Rotor shaft for a hollow joint drive: it carries the motor's magnet ring and drives the first sun gear. Peak torque is 2.2 N m, speed up to 5,300 rpm.

All positions run back from the shaft's front end:

- 0 to 4 and 4.5 to 8.5 mm: two ball bearings, 15 × 21 × 4, in a fixed hub. The hub is 25 mm across and ends at 8.5.
- 0 to 8 mm, inside: the sun's hexagon shank, 10.96 mm across flats, to be bonded.
- 3.6 to 17.6 mm: the magnet ring, 40 mm bore, 74 g, to be bonded. It passes round the hub.
- 10.8 to 14.8 mm, inside: a ball bearing, 8 × 14 × 4, put in from the rear. It carries an 8 mm cable tube that turns slowly with the output.
- 15.1 to 20.1 mm: that tube's end, with a magnet 17 mm across, which must turn freely inside the shaft.
- 19.1 to 20.1 mm: an encoder ring, 28 mm bore and 34 mm outside, flush with the shaft's end.

36,000 a year.

The magnet ring surrounds the fixed hub, so the shaft is a slim journal that opens behind the hub into a wide drum. The drum starts at 9.5 mm, 1 mm behind the hub. It holds the rear 8 mm of the magnet ring, which stops on a collar. A spigot behind the collar centres the encoder ring.

The journal is 15.01 mm, a light press in the bearings. Its shoulder is 16.6 mm across, so it touches only the inner ring. A hexagon, 11 mm across flats, is broached through the journal and leaves 1.15 mm of wall at its corners. That wall is why the sun has play and is bonded: a pressed shank would swell the journal. The broach runs out into the rear bearing's seat.

The hollow behind is 19 mm, 1 mm clear of the slow magnet all round. I turn it from 7075-T6, which is light for a part that speeds up and slows down all the time, and strong enough for the thin journal.

CAD program (build123d, mm):

```python
"""Large rotor shaft. z = 0 is the joint's output face: the shaft's front end lies at z = -26.5, its rear end at z = -46.6."""

import math
from typing import NamedTuple
from build123d import *

Z = Vector(0, 0, 1)


class Drive(NamedTuple):
    """A joint module. z runs out of the output face, which is z = 0."""
    name: str
    d: float
    length: float
    stand: float  # the output face stands so far before the mounting face
    recess: float  # z of the floor of the output's recess for the cable
    screw: int
    circle: float  # screws of the housing
    nose: float  # its pilot
    flange: float
    hub_circle: float  # screws of the output
    pilot: float
    hub_r: float  # radius of a link's flange on it
    bearing: tuple  # bore, circle of its rollers, pilot in the housing, width
    bosses: tuple  # circle and diameter of the carrier's three bosses
    gear: tuple  # outside, length, module
    stages: tuple  # from the motor on: teeth of the sun, width of the teeth
    motor: tuple  # outside, stack, length over the windings, air gap diameter, rotor bore, rim
    rating: tuple  # the motor's N m, rated and peak, and its turns a minute
    rotor_bearing: tuple
    shank: float  # across the flats of the first sun's hexagon
    tube: float
    tail_bearing: tuple  # carries the tube's far end, and the output's magnet, in the rotor shaft
    dowels: tuple  # of the output: number, diameter, length, and how far they stand in the link


LARGE = Drive("Large", 78, 56, 5.5, -8, 4, 68, 58, 54, 40, 28, 26, (47, 54.5, 61, 8), (38, 6), (62, 13, 0.65), ((20, 3), (20, 6)), (70, 10, 20, 51, 40, 2), (0.75, 2.2, 5300), (15, 21, 4), 11, 8, (8, 14, 4), (1, 4, 10, 4))
CAP_DEPTH = 7.5
ROTOR_MAGNET = (34, 28, 1)
ENCODER_GAP = 1.9
HUB_LENGTH = 5
ROTOR_HOLLOW = 19
TAIL_GAP = 0.3
BOND_PLAY = 0.04
SLIP = 0.02
JOURNAL_FIT = 0.01
TAP_DRILL = {2: 1.6, 2.5: 2.05, 3: 2.5, 4: 3.3, 5: 4.2}
POINT = 0.3  # length of a 118 degree drill's point, in diameters


def outline(corners, inset=0, height=0):
    """A closed wire through corners (u, v, radius), set in by inset."""
    points = [Vector(u, v, height) for u, v, _ in corners]
    hand = math.copysign(1, sum(a.X * b.Y - b.X * a.Y for a, b in zip(points, points[1:] + points[:1])))
    ways = [(b - a).normalized() for a, b in zip(points, points[1:] + points[:1])]
    turns = [math.atan2(a.cross(b).Z, a.dot(b)) for a, b in zip(ways[-1:] + ways, ways)]
    points = [p + Z.cross(a + b) * (hand * inset / (1 + a.dot(b))) for p, a, b in zip(points, ways[-1:] + ways, ways)]
    radii = [max(r - inset * math.copysign(1, turn * hand), 0.8) if r else 0 for (_, _, r), turn in zip(corners, turns)]
    legs = [r * math.tan(abs(turn) / 2) for r, turn in zip(radii, turns)]
    room = [min(1, ((b - a).length - 0.2) / max(p + q, 1e-9)) for a, b, p, q in zip(points, points[1:] + points[:1], legs, legs[1:] + legs[:1])]
    ends, edges = [], []
    for k, point in enumerate(points):
        leg = legs[k] * min(room[k - 1], room[k])
        ends.append((point - ways[k - 1] * leg, point + ways[k] * leg))
    for k, (start, end) in enumerate(ends):
        if radii[k]:
            edges.append(Edge.make_tangent_arc(start, ways[k - 1], end))
        edges.append(Edge.make_line(end, ends[(k + 1) % len(ends)][0]))
    return Wire(edges)


def spun(profile, at=Plane.XY):
    """A solid of revolution from (radius, height, corner radius) or (radius, height)."""
    corners = [(*p, 0)[:3] for p in profile]
    return at * Solid.revolve(Plane.XZ * Face(outline(corners)), 360, Axis.Z)


def revolved(profile, bores=()):
    """A turned piece: its half section (radius, z) revolved about z, then its holes."""
    with BuildPart() as part:
        with BuildSketch(Plane.XZ):
            with BuildLine():
                Polyline(*profile, close=True)
            make_face()
        revolve(axis=Axis.Z)
        if bores:
            add([drilled(bore) for bore in bores], mode=Mode.SUBTRACT)
    return part.part


def drilled(bore):
    """What drill, tap and countersink take out."""
    at, way, d, depth, sink, ream, thread, lead = bore
    core = (TAP_DRILL[d] if thread else d) / 2
    steps = [(sink / 2 + lead, -lead), (d / 2, (sink - d) / 2)] if sink else [(d / 2, -lead)]
    steps += [(d / 2, thread), (core, thread)] if thread else []
    steps += [(core, depth), *([(core - 0.1, depth)] if ream else [])]
    return spun([(0, -lead), *steps, (0, steps[-1][1] + 2 * POINT * steps[-1][0])], Plane(origin=at, z_dir=way))


def stations(drive):
    """z of the bearing's back, the reducer's back, the stator stack's front and the housing's back."""
    gear = -drive.stand - drive.bearing[3]
    wall = gear - drive.gear[1]
    return gear, wall, wall - 0.6 - (drive.motor[2] - drive.motor[1]) / 2, CAP_DEPTH - drive.length


def hexagon(across, z0, z1):
    with BuildPart() as bar:
        with BuildSketch(Plane.XY.offset(z0)):
            RegularPolygon(across / 2, 6, major_radius=False)
        extrude(amount=z1 - z0)
    return bar.part


def rotor_bearing_z(drive):
    """Backs of the two rotor bearings, which stand in the hub of the reducer's case."""
    wall, width = stations(drive)[1], drive.rotor_bearing[2]
    return wall - width, wall - 2 * width - 0.5


def tail_bearing_z(drive):
    """Its back, just before the magnet's hub."""
    return stations(drive)[3] + ENCODER_GAP + HUB_LENGTH + TAIL_GAP


def rotor_shaft_profile(drive):
    """The rotor stops on the collar; the encoder's ring sits behind it on a spigot. The tail bearing stops on the floor of its seat in the hollow."""
    _, wall, stack, back = stations(drive)
    journal, seat, spigot = (drive.rotor_bearing[0] + JOURNAL_FIT) / 2, (drive.motor[4] - BOND_PLAY) / 2, (ROTOR_MAGNET[1] - BOND_PLAY) / 2
    shoulder, collar, end = rotor_bearing_z(drive)[1], stack - drive.motor[1] - 2, back + ENCODER_GAP
    step = [(seat + 1, end + ROTOR_MAGNET[2]), (spigot, end + ROTOR_MAGNET[2])] if seat > spigot else []
    outside = [(journal - 0.3, wall), (journal, wall - 0.3), (journal, shoulder), (journal + 0.8, shoulder), (journal + 0.8, shoulder - 1), (seat - 0.4, shoulder - 1), (seat, shoulder - 1.4), (seat, collar), (seat + 1, collar), *step, (spigot, end)]
    mouth, tail, sun = tail_bearing_z(drive), (drive.tail_bearing[1] + SLIP) / 2, drive.shank / 2 - 0.1
    floor = mouth + drive.tail_bearing[2]
    return outside, [(ROTOR_HOLLOW / 2, end), (ROTOR_HOLLOW / 2, mouth), (tail + 0.3, mouth), (tail, mouth + 0.3), (tail, floor), (sun, floor), (sun, wall)]


drive = LARGE

outside, bore = rotor_shaft_profile(drive)
with BuildPart() as shaft:
    add(revolved(outside + bore))
    add(hexagon(drive.shank, bore[-2][1], bore[-1][1]), mode=Mode.SUBTRACT)  # drives the sun

result = shaft.part
```
